Lower of two structural plates in a drone's round hull: it takes the landing loads and frames the battery. 20 a year. Datum: body axis, x to the nose, mm.

The hull opens to radius 90.5, with 11 mm bosses on radius 90 every 30°; 7 mm posts, for 2.9 screws, stand on radius 85 at 75° and every 90° on. The battery with its guides, 144.2 × 66.2, corners 8.1, passes through the centre. Its two 16 mm straps loop through at x ±24, each side. Guides screw on at (±76.5, ±9), antenna brackets at (±31.5, ±53), all 2.2 screws. Antenna leads pass at (0, ±39.5). A radio modem, 57 × 30, is taped on top at (0, −61), and a video transmitter, 36 × 22, at (0, 57).

Arms lie at 45°, 135°, 225°, 315°. On each line: a tube clamp above, 76 out, M3 bolts ±16.5 and M2.5 screws ±10.5 beside; a leg below, on M3 screws at 60.5 and 68.5, driven from below. A landing puts 90 N up on a foot 227 out. The leg levers on the plate's rim and pulls its screws with about 500 N together.

A flat plate full of holes suits laser cutting. I use 2 mm aluminium 6061, soft enough to press clinch nuts into; a drop test has to show whether 2 mm bears the legs' leverage. Those nuts go in from above at the legs, so the 500 N pulls them into the sheet, not out of it. Their holes are drilled, because they must be round and to size. They are 4.25 mm: the common M3 clinch nut has a shank of up to 4.22 mm and wants a hole of 4.25 to 4.33, so 4.2 mm would be 0.05 too small.

The disc has a radius of 89, to drop through the hull's opening, with notches 0.7 mm clear of the bosses. The battery window is 144.6 × 66.6 mm. Slots 18 × 2 mm beside it leave 4 mm webs for the straps to loop round.

Clamp bolts and posts get 3.4 mm holes. The clamps' small screws get 2.7 mm, closer, as they place each clamp before the long bolts go in. Slots 22 × 6 mm pass the antenna leads and leave room for an edge strip. Two more openings lie at (0, −61), under the modem, and (0, 74).

The model, in FreeCAD:

```python
"""Lower plate."""

import math
import FreeCAD as App
import Part
from FreeCAD import Vector

ARM_ANGLES = (45, 135, 225, 315)  # anticlockwise from the nose, seen from above
CLEAR_2 = 2.5
CLEAR_3 = 3.4
SNUG_25 = 2.7
CLINCH_HOLE = 4.25  # M3 clinch nuts take 4.25 to 4.33
COVER_SCREW_R = 90
COVER_SCREWS = 12
BOSS_D = 11
LUG_R = 85
LUG_ANGLE = 75
PLATE_R = 89
PLATE_T = 2
CLAMP_X = 76
CLAMP_BOLT_Y = 16.5
CLAMP_SCREW_Y = 10.5
SIDE_LEAD_Y, SIDE_SLOT = 39.5, (22, 6)  # where leads pass beside the battery
SIDE_SLOT_SPOTS = [(0, -SIDE_LEAD_Y), (0, SIDE_LEAD_Y)]
BRACKET_SCREW_AT = (31.5, 53)
LEG_SCREW_XS = (60.5, 68.5)
PACK = (140, 62, 48)
PACK_CORNER = 6
GUIDE_T = 1.5
GUIDE_PLAY = 0.6
GUIDE_SCREW_AT = (76.5, 9)
GUIDE_OUT = GUIDE_PLAY + GUIDE_T
PACK_MARGIN = GUIDE_OUT + 0.2  # of the lower plate's window
BELT_X = 24
BELT_W = 16
BELT_WEB = 4
MODEM_Y = -61


def polar(r, angle):
    return (r * math.cos(math.radians(angle)), r * math.sin(math.radians(angle)))


def on_arms(x, *ys):
    """Points x out along each arm and y beside it, in the body's plan."""
    return [(polar(x, a)[0] - polar(y, a)[1], polar(x, a)[1] + polar(y, a)[0]) for a in ARM_ANGLES for y in ys]


def grid(width, depth):
    return [(i * width / 2, j * depth / 2) for i in (-1, 1) for j in (-1, 1)]


LUG_SPOTS = [polar(LUG_R, LUG_ANGLE + 90 * k) for k in range(4)]
CLAMP_BOLT_SPOTS, CLAMP_SCREW_SPOTS = (on_arms(CLAMP_X, -y, y) for y in (CLAMP_BOLT_Y, CLAMP_SCREW_Y))
GUIDE_SCREW_SPOTS, BRACKET_SCREW_SPOTS = (grid(2 * x, 2 * y) for x, y in (GUIDE_SCREW_AT, BRACKET_SCREW_AT))


def holes(diameter, spots):
    return [Part.makeCylinder(diameter / 2, PLATE_T, Vector(x, y, 0)) for x, y in spots]


def rounded_box(width, depth, radius, y=0):
    """A plate-thick box centred on (0, y), with rounded upright edges."""
    box = Part.makeBox(width, depth, PLATE_T, Vector(-width / 2, y - depth / 2, 0))
    return box.makeFillet(radius, [e for e in box.Edges if e.BoundBox.ZLength > PLATE_T / 2])


def slots(length, width, spots):
    """Plate-thick slots along x, with their overall length."""
    r = width / 2
    s = length / 2 - r
    outline = Part.Wire([
        Part.LineSegment(Vector(-s, -r, 0), Vector(s, -r, 0)).toShape(),
        Part.Arc(Vector(s, -r, 0), Vector(s + r, 0, 0), Vector(s, r, 0)).toShape(),
        Part.LineSegment(Vector(s, r, 0), Vector(-s, r, 0)).toShape(),
        Part.Arc(Vector(-s, r, 0), Vector(-s - r, 0, 0), Vector(-s, -r, 0)).toShape(),
    ])
    slot = Part.Face(outline).extrude(Vector(0, 0, PLATE_T))
    return [slot.translated(Vector(x, y, 0)) for x, y in spots]


def plate_blank():
    """The disc that both frame plates share: notched to pass the hull's bosses, with clamp and post holes."""
    blank = Part.makeCylinder(PLATE_R, PLATE_T)
    notch = Part.makeCylinder(BOSS_D / 2 + 0.7, PLATE_T, Vector(COVER_SCREW_R, 0, 0))
    cuts = [notch.rotated(Vector(0, 0, 0), Vector(0, 0, 1), 360 / COVER_SCREWS * k) for k in range(COVER_SCREWS)]
    cuts += holes(CLEAR_3, LUG_SPOTS + CLAMP_BOLT_SPOTS)
    cuts += holes(SNUG_25, CLAMP_SCREW_SPOTS)
    return blank.cut(cuts)


cuts = [rounded_box(PACK[0] + 2 * PACK_MARGIN, PACK[1] + 2 * PACK_MARGIN, PACK_CORNER + PACK_MARGIN)]
cuts += slots(BELT_W + 2, 2, grid(2 * BELT_X, PACK[1] + 2 * (PACK_MARGIN + BELT_WEB + 1)))  # battery straps
cuts += holes(CLEAR_2, GUIDE_SCREW_SPOTS + BRACKET_SCREW_SPOTS)
cuts += holes(CLINCH_HOLE, on_arms(LEG_SCREW_XS[0], 0) + on_arms(LEG_SCREW_XS[1], 0))
cuts += slots(*SIDE_SLOT, SIDE_SLOT_SPOTS)
cuts.append(rounded_box(40, 18, 4, MODEM_Y))
cuts += slots(36, 10, [(0, 74)])
plate = plate_blank().cut(cuts).removeSplitter()

result = plate
Part.show(result)
```
